- Closes the rear end of a square steel tube, a swinging weapon arm, and holds two motor leads where they leave it.
- Tube, inside: 34.9 mm square, corner radius 1.6 mm. Datum: its centre.
- The leads are 3.4 mm across, side by side. Inside the tube they pass over a cross peg that can rise to 12.5 mm above the centre.
- Behind the arm the leads hang in a loop, which flexes as the arm swings through about 50°. They must not chafe on the tube's edge.
- It should go in after the leads have been drawn through.
- Abrasive dust, shocks.
- One a year.

The leads have only the space between the peg at 12.5 mm and the tube's wall at 17.45 mm. Centred at 14.5 mm they lie from 12.8 to 16.2 mm, 0.3 mm above the peg and with 1.25 mm of rubber between them and the wall.

Two holes of 3 mm, centred 3.5 mm either side of the middle, place them there and grip them. From each hole a knife cut runs to the nearer side of the bung, so the leads are pressed in sideways and the bung can be fitted last, with their plugs already on. In the tube, the wall keeps the cuts shut. Between the holes stays a tongue of 4 mm that keeps the leads apart.

Notches of 3.4 mm, open to the tube's wall, would be simpler but wouldn't keep the leads from chafing. With the leads centred at 15.5 mm, only 0.25 mm of air would part them from the tube's steel edge, and a lead that the loop pulls upward would rub there. Nor does a 3.4 mm notch grip a 3.4 mm lead. The bung is glued in with 1.5 mm standing out of the tube, so that the leads bend over rubber.

Natural rubber follows the leads as the loop flexes and doesn't cut their insulation. The outline is the tube's inside, 34.9 mm square with 1.6 mm corners. It is cut from 4.5 mm sheet and glued in, since rubber this thin would not stay by its fit alone when the arm is struck.

The model, in build123d:

```python
"""Cable bung."""

from build123d import *

BOTH = (1, -1)
WALL = 1.6
CORNER = 3.2
BOOM_TUBE = 38.1
BUNG_T, BUNG_HOLE, BUNG_HOLE_D = 4.5, (3.5, 14.5), 3  # thickness, of which 1.5 stands out of the tube; the holes' distance from the middle and height above it; their diameter, which grips a 3.4 lead
KNIFE_CUT = 0.1  # drawn width of the cuts by which the leads go in; a knife takes nothing away


def mirrored(stations):
    return [side * s for s in stations for side in BOTH]


with BuildPart() as bung:
    with BuildSketch():
        RectangleRounded(BOOM_TUBE - 2 * WALL, BOOM_TUBE - 2 * WALL, CORNER - WALL)
        with Locations(*[(x, BUNG_HOLE[1]) for x in mirrored([BUNG_HOLE[0]])]):
            Circle(BUNG_HOLE_D / 2, mode=Mode.SUBTRACT)
        with Locations(*[(x, BUNG_HOLE[1]) for x in mirrored([BUNG_HOLE[0] + BOOM_TUBE / 4])]):
            Rectangle(BOOM_TUBE / 2, KNIFE_CUT, mode=Mode.SUBTRACT)  # from each hole out through the nearer side
    extrude(amount=BUNG_T)

result = bung.part
```
